We need 15 output hubs a year for a robot's most heavily loaded joints, each turning in a crossed roller ring of 60 mm bore and 13 mm width, whose gear-side face is zero, with the output direction positive. A clamping washer enters the ring by 2.5 mm, with its spigot faced to suit each ring's width, eight M6 screws on a 30 mm circle pull washer and gear cup on, the cup's 20 mm bore is centred between −6 and −3.2, and a 4 mm sensor rod is bonded in on the axis, ending at 2.5; a seal for a 60 mm shaft runs from 17 to 20, and the fixed cover's bore is at least 69 mm up to 15.5 and 61 mm beyond. The driven link has a 60 mm recess 1.5 mm deep over the hub's end at 26, with eight M5 on a 50 mm circle and two 4 × 10 dowels, and brings 229 N m and a 10.5 kN side force at 43.7.

Side force governs this hub. Where it is hollowed for the screw heads, it sees 10.5 kN × 25.9 mm = 272 N m, which is about 16 MPa on a 60 × 41 mm ring before the screw holes are counted. 7075 is ample.

Spigot, bearing seat and seal face are turned in one chucking, so that they run true to each other. The seat is 60.02 mm, slightly tight in the ring, and a 67 mm shoulder 2 mm thick backs it. The land at 2.53 leaves the washer 0.03 mm to close, which clamps the ring.

A 41 mm well, 8.2 mm deep, sinks the M6 heads below the link's face and leaves a 15 mm web under them. The M5 threads are blind and 9 mm deep. The dowels are pressed 6 mm in and stand 4 mm out.

The model, in CadQuery:

```python
"""Heavy output hub. The ring's gear-side face, the brief's zero, lies at z = 66 here; the output is toward +z."""

import cadquery as cq

PITCH = {2.5: 0.45, 3: 0.5, 4: 0.7, 5: 0.8, 6: 1, 8: 1.25, 10: 1.5, 12: 1.75}
CLEAR = {2.5: 2.9, 3: 3.4, 4: 4.5, 5: 5.5, 6: 6.6, 8: 9}
HEAD_D = {2.5: 4.5, 3: 5.5, 4: 7, 5: 8.5, 6: 10, 8: 13}
SLIP = 0.03
TIGHT = 0.01
BOND = 0.05
LEAD_IN = 0.5
HUB_DOWEL = (4, 10)
DOWEL_SEAT = 0.6
ROTOR_END = -22.5
ROD_D = 4
ROD_L = 91
HUB_D = 60
HUB_PCD = 50
HUB_SCREWS = 8
WASHER_SPIGOT, HUB_NIP = 2.5, 0.03

boss_bore = 20
boss_pcd = 30
boss_screws = 8
boss_m = 6  # flexspline screws, as the reducer's maker asks
recess = 8.2  # for their heads
bearing = (60, 90, 13)  # crossed roller
shoulders = (67, 83)  # for its inner and outer ring
hub_t = 13
bearing_z = 66
bearing_end = bearing_z + bearing[2]
face = bearing_end + hub_t
HEAVY_SHOULDER = 2  # of the hub, on the inner ring

seat, spigot, od = bearing[0] + 2 * TIGHT, boss_bore - SLIP, HUB_D - SLIP
well, rod = boss_pcd + HEAD_D[boss_m] + 1, ROD_D + BOND
low, land = bearing_z - 6, bearing_z + WASHER_SPIGOT + HUB_NIP
under, floor = bearing_end + HEAVY_SHOULDER, face - recess

hub = (
    cq.Workplane("XZ")
    .polyline([
        (0, ROTOR_END + ROD_L),
        (rod / 2, ROTOR_END + ROD_L),
        (rod / 2, low),
        (spigot / 2 - LEAD_IN, low),
        (spigot / 2, low + LEAD_IN),
        (spigot / 2, land),
        (seat / 2 - LEAD_IN, land),
        (seat / 2, land + LEAD_IN),
        (seat / 2, bearing_end),
        (shoulders[0] / 2, bearing_end),
        (shoulders[0] / 2, under),
        (od / 2, under),
        (od / 2, face - LEAD_IN),
        (od / 2 - LEAD_IN, face),
        (well / 2, face),
        (well / 2, floor),
        (0, floor),
    ])
    .close()
    .revolve(360, (0, 0, 0), (0, 1, 0))
)

# Flexspline screws
hub = (
    hub.faces(">Z").workplane(origin=(0, 0, face))
    .polarArray(boss_pcd / 2, 0, 360, boss_screws)
    .hole(CLEAR[boss_m])
)

# Blind threads: drilled three pitches deeper than they are tapped.
hub = (
    hub.faces(">Z").workplane(origin=(0, 0, face))
    .polarArray(HUB_PCD / 2, 180 / HUB_SCREWS, 360, HUB_SCREWS)
    .cboreHole(5 - PITCH[5], 5, 9, 9 + 3 * PITCH[5])
)

# Blind holes, reamed tight, into which dowels are pressed.
hub = (
    hub.faces(">Z").workplane(origin=(0, 0, face))
    .polarArray(HUB_PCD / 2, 0, 360, 2)
    .hole(HUB_DOWEL[0] - SLIP, DOWEL_SEAT * HUB_DOWEL[1] + 1)
)

result = hub
```
